One half of a pneumatic clamp's head; a mirrored half closes it. 5,000 yearly. Millimetres from the shaft axis on the joint face: x forward, y up, z outward.
- Bush Ø34×10, flange Ø38×2 from z13; seal Ø37×4 to z27.
- Crank sweep R44, z≤12.9, stopped at 139°; flank radius 16.
- Rollers Ø26, y33, z≤17.6, under a 5.2 track (x−65…41, z≤19.9, 17.6 from x0); 64 kN upward, shared.
- Nut Ø30, y30. Flag z≤9.8, y≤57.
- Stop plate 3×15.6×22, x42; release pin Ø6, y33; stop screw M8, x26, z9.5.
- Cylinder face x−136; pilot Ø32, y30; M8 y−12/72, z18.
- Dowels Ø6 (−100,−10.5), (40,56.5), spacing varying ±0.05; screws M6 (−114,−10.5), (26,59), M5 (−21,−15.5).
- Sensor rail 130×9.5×15.7 from (−135.8,79.3), 14° down; stem Ø10.4, x−117.5; block seat y81.5.
- Side mounting z27: M10 (−55,60), (−100,10); 10H7 (−55,10), (−100,60); key 12 wide, x−83.5…−71.5, 4 deep.
- Edge mounting y80/−13: 8H7 x−63.5, M8 ±16, z15.
- Nameplate pins Ø2.5 (−128.5,57), (−116.5,12).

The 64 kN between track and shaft sets the material. I estimate 360 MPa at the track's roof, where a casting alloy such as A380 yields near 160, so the shell is forged 7075-T6. The forging has 2° of draft, 1 mm of stock, and two rough rooms that save milling.

The working rooms are then milled from the joint face. A 3 mm blend leads the roof's load into the side wall, which a raised cheek brings to 7.6 mm. The track's edges lie in a groove 20 deep. The crank room ends in a face that meets the crank's flank at 139°.

Since the dowels' spacing differs between halves, only the front dowel gets a round hole. The rear one gets a slot, 8 x 6.02 mm, pointing at the front one: free lengthwise, close across. The bush is pressed in from inside up to its flange. The screws' heads sit in counterbores, and the opening scale is cut 0.3 deep round the shaft.

CAD program (build123d, mm):

```python
"""Near shell."""

from functools import cache
from math import atan2, cos, degrees, radians, sin
from build123d import *

SHAFT_HEIGHT = 28
OPENING_MAX = 135
LEAD_IN = 0.5
CRANK = 28
AXIS_Z = 30  # cylinder
TRACK_Z = 33  # path of the clevis pin
OVER_CENTRE = 0.5
EARS_W = 15
CLEVIS_NOSE = 13.5
ROLLER_D = 26
SHELL_T, PAD_T, BOSS_D = 24, 27, 46
HEAD_REAR, NOSE = -136, 51
FORGE_STOCK, FORGE_DRAFT, EDGE_R, BOSS_BLEND = 1, 2, 1.5, 2
SHELL_OUTLINE = [(-138, -18.5, 3), (-42, -18.5, 10), (-23, -25.5, 20), (NOSE, -25.5, 18), (NOSE, 66.5, 16), (0, 66.5, 22), (-32, 85.5, 5),
                 (-40, 85.5, 3), (-45, 82, 3), (-86, 82, 3), (-105, 101, 3), (-110, 101, 3), (-110, 83.5, 2), (-138, 83.5, 3)]
PAD_OUTLINE = [(-109.5, -17.5, 4), (-39, -17.5, 4), (-39, 81, 4), (-109.5, 81, 4)]
CHEEK_OUTLINE = [(13.5, 45, 2), (30, 37, 10), (48, 37, 2), (48, 63.5, 13), (13.5, 63.5, 2)]
CHEEK_H = 1.5
RECESS_AT, RECESS_SIZE, RECESS_DEPTH = (-122.5, 34.5), (24, 68), 2
SEAT_FRONT, SEAT_L, SEAT_TOP, SEAT_BOTTOM, RELIEF_D = -36.5, 55, 80, -13, 5  # narrow seats of the European size 63 pattern
SEAT_DOWEL_X, SEAT_PITCH, SEAT_HOLE_Y = -63.5, 32, 15  # 4 x M8 and 2 x 8 H7
PAD_THREADS, PAD_DOWELS = [(-55, 60), (-100, 10)], [(-55, 10), (-100, 60)]  # 45 x 50: 2 x M10 and 2 x 10 H7
KEY_FRONT, KEY_W, KEY_DEPTH = -71.5, 12, 4
LUG_REAR, SENSOR_SEAT, SLOT_HALF = -108, 81.5, 8
TICK_FROM, TICK_L, TICK_LONG, TICK_STEP, TICK_DEPTH = 30.5, 10.5, 13, 5, 0.3
TICK_W = 1  # the smallest end mill
SHELL_SCREWS, SHELL_SCREW_HOLE = [(-114, -10.5, 16.5), (26, 59, 19)], (6.6, 11)  # places, with the height of the head's seat above the parting face
CHIN_SCREW, CHIN_SCREW_HOLE = (-21, -15.5, 18), (5.3, 9)  # M5, behind the arm
SHELL_DOWELS, DOWEL_DEPTH = [(-100, -10.5), (40, 56.5)], 8
DOWEL_SLOT = (8, 6.02)  # the front dowel locates the near shell; the rear one only clocks it, in this slot, whose width is held to +-0.02
BEARING_D = 34
BEARING_W = 10
FLANGE_T = 2
FLANGE_SEAT_D = 41
SHAFT_SEAL_D, SHAFT_SEAL_W = 37, 4  # sealing ring G 30 x 37 x 4
FLANGE_Y = PAD_T - SHAFT_SEAL_W - BEARING_W  # lined face of the bush's flange, which locates the crank
CHAMBER = [(-105, -3, 5), (-6, -3, 5), (-6, 62, 4), (-105, 62, 4)]
WELL = [(-116, 19, 5), (-26, 19, 5), (-8, -12, 8), (36, -6, 8), (36, 43, 6), (-116, 43, 5)]  # forged start of the crank room
OPENING_STOP = 139  # the crank's flank meets its room here: past the bumpers' travel, and before the link comes in line with it
CHAMBER_DEPTH, ROOM_DEPTH, CHANNEL_DEPTH, ROOF_DEPTH, STRIP_DEPTH = 7, 13.7, 17.8, 17.9, 20
CHANNEL_BLEND, ROOF_BLEND = 1, 3  # the roof's blend leads the toggle's force into a wall of 7.6: 85 MPa when clamping, 360 when holding
STRIP_FROM = -65
STRIP_TO = 41
STRIP_T = 5.2
STRIP_PLAY = 0.04
STRIP_HELD_TO = 0
STRIP_GAP = 21
GROOVE_W, GROOVE_RUN_OUT, ROOF_TO = STRIP_T + STRIP_PLAY, 2.3, STRIP_TO + 1.1
STRIP_Z = TRACK_Z + (ROLLER_D + GROOVE_W) / 2
CHANNEL_TOP, CHANNEL_BOTTOM = STRIP_Z + GROOVE_W / 2, TRACK_Z - ROLLER_D / 2 - 0.1
CHANNEL = [(-66, CHANNEL_BOTTOM, 6), (42, CHANNEL_BOTTOM, 13), (42, 38, 4), (39.4, 42, 2), (39.4, STRIP_Z, 3), (-66, STRIP_Z, 3)]
STOP_SCREW_AT = (26, 9.5)
STOP_SCREW_D = 8
STOP_SCREW_REACH = -12
STOP_X = CRANK + OVER_CENTRE + CLEVIS_NOSE
STOP_T, STOP_W, STOP_H, STOP_WINDOW = 3, 15.6, 22, 18
RELEASE_D = 6
TIE_AT = [(a * 18, b * 42) for a in (-1, 1) for b in (-1, 1)]
PILOT_D = 32
PILOT_L = 6
NUT_D = 30
CRANK_R = 16
RAIL_AT, RAIL_SLOPE, RAIL_L, RAIL_H = (-135.8, 79.3), 14, 130, 9.5  # it is drawn out rearward over the front cap
RAIL_PLAY = 0.15
SENSOR_GAP = 0.9  # both sensors are sure to switch at 1.6, and switch as the target's edge reaches their axis
OPEN_SIZE = (6.5, 22)
OPEN_X = -117.5
OPEN_Z = AXIS_Z + NUT_D / 2 + SENSOR_GAP
STEM_D, STEM_TIP, STEM_Z, STEM_SEAT_L = 10.4, 9.9, 55, 5  # the housing's stem holds the open sensor, and its tip keeps the block from tilting
FLAG_ROOM = [(-108, 40, 3), (-10, 40, 3), (-10, 58, 3), (-108, 58, 3)]
RIVETS = [(-128.5, 57), (-116.5, 12)]


def opening_stop(z):
    """The place at that height on the face that stops the crank."""
    return (z * cos(radians(OPENING_STOP)) - CRANK_R) / sin(radians(OPENING_STOP)), z


CRANK_ROOM = [(-129, 16.5, 3), opening_stop(16.5), opening_stop(1), (-6, -21, 20), (45, -15.5, 17), (45, 12, 44), (39.5, 22.5), (39.5, 46, 3), (-129, 46, 3)]


def outline(corners, plane=Plane.XY):
    """A polygon, counter-clockwise; a third number rounds that corner."""
    with BuildSketch(plane) as sketch:
        Polygon(*[tuple(corner[:2]) for corner in corners], align=None)
        for x, y, *radius in corners:
            if radius:
                fillet(sketch.vertices().sort_by_distance((x, y, 0))[0], radius[0])
    return sketch.sketch


def span(x0, x1, y0, y1, *radius):
    return [(x0, y0, *radius), (x1, y0, *radius), (x1, y1, *radius), (x0, y1, *radius)]


def level(z):
    return Plane.XY.offset(z)


def turned(profile):
    """A profile of (radius, z) revolved about Z."""
    with BuildPart() as part:
        revolve(outline(profile, Plane.XZ), Axis.Z)
    return part.part


@cache
def blind(d, depth, drill, drill_depth, mouth=LEAD_IN):
    """A tapped or reamed hole down from z = 0, with its chamfer, pilot and drill point."""
    lip = [(d / 2, -mouth), (d / 2 + mouth, 0)] if mouth else [(d / 2, 0)]
    pilot = [(drill / 2, -drill_depth), (drill / 2, -depth)] if drill < d else []
    return turned([(0, -drill_depth - 0.182 * drill), *pilot, (d / 2, -depth), *lip, (0, 0)])


PAD_M10, PAD_H7 = (10, 12, 8.5, 14.5), (10, 10, 9.8, 11)
SEAT_M8, SEAT_H7 = (8, 11, 6.8, 13), (8, 10, 7.8, 11)
SHELL_H7 = (6, DOWEL_DEPTH + 0.5, 5.8, 10)
RIVET_HOLE = (2.5, 5.5, 2.5, 5.5, 0)
TIE_M8 = (8, 12, 6.8, 14)


def forged_room(corners, depth):
    with BuildPart() as part:
        extrude(outline(corners, level(-FORGE_STOCK)), depth + FORGE_STOCK, taper=5)
        fillet(part.faces().sort_by(Axis.Z)[-1].edges(), 2)
    return part.part


def side_pad():
    """With the blend at its root, which runs out over the shell's rounded edges."""
    with BuildPart() as part:
        extrude(offset(outline(PAD_OUTLINE), BOSS_BLEND, mode=Mode.PRIVATE).moved(Pos(0, 0, SHELL_T)), -EDGE_R)
        extrude(outline(PAD_OUTLINE, level(SHELL_T)), PAD_T + FORGE_STOCK - SHELL_T, taper=20)
        fillet(part.faces().filter_by(Plane.XY).sort_by(Axis.Z)[1].inner_wires()[0].edges(), BOSS_BLEND)
        extrude(outline(SHELL_OUTLINE, level(-FORGE_STOCK)), 2 * PAD_T, taper=FORGE_DRAFT, mode=Mode.INTERSECT)
    return part.part


@cache
def shell_forging():
    """The near shell before machining: parting face at z = 0, outside toward +z."""
    with BuildPart() as part:
        extrude(outline(SHELL_OUTLINE, level(-FORGE_STOCK)), SHELL_T + FORGE_STOCK, taper=FORGE_DRAFT)
        fillet(part.faces().sort_by(Axis.Z)[-1].edges(), EDGE_R)
        add(side_pad())
        extrude(outline(CHEEK_OUTLINE, level(SHELL_T)), CHEEK_H, taper=40)
        with BuildSketch(level(SHELL_T)):
            Circle(BOSS_D / 2)
        extrude(amount=PAD_T + FORGE_STOCK - SHELL_T, taper=30)
        fillet(part.edges().filter_by(GeomType.CIRCLE).filter_by(lambda edge: abs(edge.radius - BOSS_D / 2) < 0.01), BOSS_BLEND)
        with BuildSketch(level(SHELL_T)), Locations(RECESS_AT):
            RectangleRounded(*RECESS_SIZE, 3.5)
        extrude(amount=-RECESS_DEPTH, taper=35, mode=Mode.SUBTRACT)
        add(forged_room(CHAMBER, CHAMBER_DEPTH), mode=Mode.SUBTRACT)
        add(forged_room(WELL, ROOM_DEPTH - FORGE_STOCK), mode=Mode.SUBTRACT)
    return part.part


@cache
def shell_pockets():
    """What is milled from the parting face: a sketch and a depth each."""
    rear, nut = HEAD_REAR + PILOT_L, NUT_D / 2 + 1
    stem, tip, barrel = STEM_D / 2 + RAIL_PLAY, STEM_TIP / 2 + 0.1, OPEN_SIZE[0] / 2 + 0.4
    with BuildSketch() as strip, Locations(((STRIP_FROM + STRIP_HELD_TO) / 2, STRIP_Z)):
        SlotOverall(STRIP_HELD_TO - STRIP_FROM + 2 * GROOVE_RUN_OUT, GROOVE_W)
    with BuildSketch() as rail, Locations(Location(RAIL_AT, -RAIL_SLOPE)):
        add(outline(span(-10, RAIL_L + RAIL_PLAY, -RAIL_PLAY, RAIL_H + RAIL_PLAY, 3)))
    return {
        "crank room": (outline(CRANK_ROOM), ROOM_DEPTH),
        "strip groove": (strip.sketch, STRIP_DEPTH),
        "room beside the nut": (outline(span(rear, STRIP_FROM + 8, AXIS_Z - 10, AXIS_Z + 10, 3)), nut),
        "room under the nut": (outline(span(rear, -25, AXIS_Z - nut, AXIS_Z, 3)), CHAMBER_DEPTH + 2 * FORGE_STOCK),
        "flag room": (outline(FLAG_ROOM), STRIP_GAP / 2),
        "rail seat": (rail.sketch, SLOT_HALF),
        "stem passage": (outline(span(OPEN_X - stem, OPEN_X + stem, STEM_Z + STEM_SEAT_L, SENSOR_SEAT, 1.4)), stem),
        "stem seat": (outline(span(OPEN_X - tip, OPEN_X + tip, STEM_Z - 1.5, STEM_Z + STEM_SEAT_L + 2, 1.4)), tip),
        "sensor passage": (outline(span(OPEN_X - barrel, OPEN_X + barrel, OPEN_Z - 2, STEM_Z + 1, 1.4)), barrel),
        "stop slot": (outline(span(STOP_X - 0.2, STOP_X + STOP_T, TRACK_Z - STOP_H / 2 - 1.4, TRACK_Z + STOP_H / 2 + 1.4, 1.4)), STOP_W / 2 + 0.15),
        "stop window": (outline(span(STOP_X - 7, STOP_X + 2, TRACK_Z - STOP_WINDOW / 2, TRACK_Z + STOP_WINDOW / 2, 1.4)), EARS_W / 2 + 0.6),
    }


def roof_outline():
    """Where the track strip bears."""
    rear = STRIP_FROM - GROOVE_RUN_OUT - 0.5
    with BuildSketch() as sketch, Locations(((rear + ROOF_TO) / 2, CHANNEL_TOP - ROOF_BLEND - 0.1)):
        SlotOverall(ROOF_TO - rear, 2 * (ROOF_BLEND + 0.1))
    return sketch.sketch


def blended_pocket(sketch, depth, blend):
    with BuildPart() as part:
        extrude(sketch, depth)
        fillet(part.faces().sort_by(Axis.Z)[-1].edges(), blend)
    return part.part


@cache
def shell():
    """What both shells have in common."""
    seat_rear = SEAT_FRONT - SEAT_L
    with BuildPart() as part:
        add(shell_forging())
        split(bisect_by=Plane.XY)
        split(bisect_by=level(PAD_T), keep=Keep.BOTTOM)
        split(bisect_by=Plane.YZ.offset(HEAD_REAR))
        # Mounting seats, sensor seat, notch in the lip, key slot
        for seat in (span(seat_rear, SEAT_FRONT, SEAT_TOP, 110), span(seat_rear, SEAT_FRONT, -30, SEAT_BOTTOM), span(HEAD_REAR, LUG_REAR, SENSOR_SEAT, 110)):
            extrude(outline(seat), PAD_T, mode=Mode.SUBTRACT)
        with BuildSketch(), Locations((SEAT_FRONT - RELIEF_D / 2, SEAT_BOTTOM)):
            Circle(RELIEF_D / 2)
        extrude(amount=PAD_T, mode=Mode.SUBTRACT)
        extrude(outline(span(SEAT_FRONT, 0, SEAT_TOP, 110)), SLOT_HALF, mode=Mode.SUBTRACT)
        extrude(outline(span(KEY_FRONT - KEY_W, KEY_FRONT, -30, 110), level(PAD_T)), -KEY_DEPTH, mode=Mode.SUBTRACT)
        # Rooms of the mechanism
        for sketch, depth in shell_pockets().values():
            extrude(sketch, depth, dir=(0, 0, 1), mode=Mode.SUBTRACT)
        add(blended_pocket(outline(CHANNEL), CHANNEL_DEPTH, CHANNEL_BLEND), mode=Mode.SUBTRACT)
        add(blended_pocket(roof_outline(), ROOF_DEPTH, ROOF_BLEND), mode=Mode.SUBTRACT)
        with BuildSketch(Plane.XZ.offset(-STOP_SCREW_REACH)), Locations(STOP_SCREW_AT):
            Circle(STOP_SCREW_D / 2)
        extrude(amount=SHAFT_HEIGHT, mode=Mode.SUBTRACT)
        with BuildSketch(Plane.YZ.offset(STOP_X + STOP_T)), Locations((TRACK_Z, 0)):
            Circle(RELEASE_D / 2)
        extrude(amount=NOSE - STOP_X, mode=Mode.SUBTRACT)
        # Seats of the shaft's bush and seal
        seal, step, bush, floor = SHAFT_SEAL_D / 2, PAD_T - SHAFT_SEAL_W, BEARING_D / 2, FLANGE_Y + FLANGE_T
        add(turned([(0, 0), (FLANGE_SEAT_D / 2, 0), (FLANGE_SEAT_D / 2, floor), (bush + LEAD_IN, floor), (bush, floor + LEAD_IN), (bush, step),
                    (seal, step), (seal, PAD_T - LEAD_IN), (seal + LEAD_IN, PAD_T), (0, PAD_T)]), mode=Mode.SUBTRACT)
        # Pilot bore and threads for the cylinder
        with BuildSketch(Plane.YZ.offset(HEAD_REAR)), Locations((AXIS_Z, 0)):
            Circle(PILOT_D / 2)
        extrude(amount=PILOT_L + 3, mode=Mode.SUBTRACT)
        with Locations(*[Plane((HEAD_REAR, AXIS_Z + up, out), z_dir=(-1, 0, 0)) for out, up in TIE_AT if out > 0]):
            add(blind(*TIE_M8), mode=Mode.SUBTRACT)
        # Mounting holes
        with Locations(*[(x, y, PAD_T) for x, y in PAD_THREADS]):
            add(blind(*PAD_M10), mode=Mode.SUBTRACT)
        with Locations(*[(x, y, PAD_T) for x, y in PAD_DOWELS]):
            add(blind(*PAD_H7, 1), mode=Mode.SUBTRACT)
        for y, out in ((SEAT_TOP, 1), (SEAT_BOTTOM, -1)):
            with Locations(Plane((SEAT_DOWEL_X, y, SEAT_HOLE_Y), (1, 0, 0), (0, out, 0))):
                add(blind(*SEAT_H7), mode=Mode.SUBTRACT)
                with GridLocations(SEAT_PITCH, 0, 2, 1):
                    add(blind(*SEAT_M8), mode=Mode.SUBTRACT)
        with Locations(*[Plane((x, y, 0), z_dir=(0, 0, -1)) for x, y in SHELL_DOWELS]):
            add(blind(*SHELL_H7), mode=Mode.SUBTRACT)
        # Scale of the opening angle
        with BuildSketch(level(SHELL_T)):
            for angle in range(0, OPENING_MAX + 1, TICK_STEP):
                length = TICK_L if angle % 45 else TICK_LONG
                with PolarLocations(TICK_FROM + length / 2, 1, angle):
                    SlotOverall(length, TICK_W)
        extrude(amount=-TICK_DEPTH, mode=Mode.SUBTRACT)
    return part.part


def dowel_slot():
    """It points at the front dowel, so the dowels' distance may differ between the shells."""
    rear, front = SHELL_DOWELS
    with BuildSketch() as sketch, Locations(rear):
        SlotOverall(*DOWEL_SLOT, rotation=degrees(atan2(front[1] - rear[1], front[0] - rear[0])))
    return sketch.sketch


with BuildPart() as part:
    add(shell())
    # The rear dowel's hole is milled out to a slot, with a lead-in
    extrude(dowel_slot(), SHELL_H7[1], mode=Mode.SUBTRACT)
    extrude(offset(dowel_slot(), LEAD_IN, mode=Mode.PRIVATE), LEAD_IN, taper=45, mode=Mode.SUBTRACT)
    for places, (hole, head) in ((SHELL_SCREWS, SHELL_SCREW_HOLE), ([CHIN_SCREW], CHIN_SCREW_HOLE)):
        for x, y, seat in places:
            with Locations((x, y, PAD_T)):
                CounterBoreHole(hole / 2, head / 2, PAD_T - seat)
    with Locations(*[(x, y, SHELL_T - RECESS_DEPTH) for x, y in RIVETS]):
        add(blind(*RIVET_HOLE), mode=Mode.SUBTRACT)

result = part.part
```
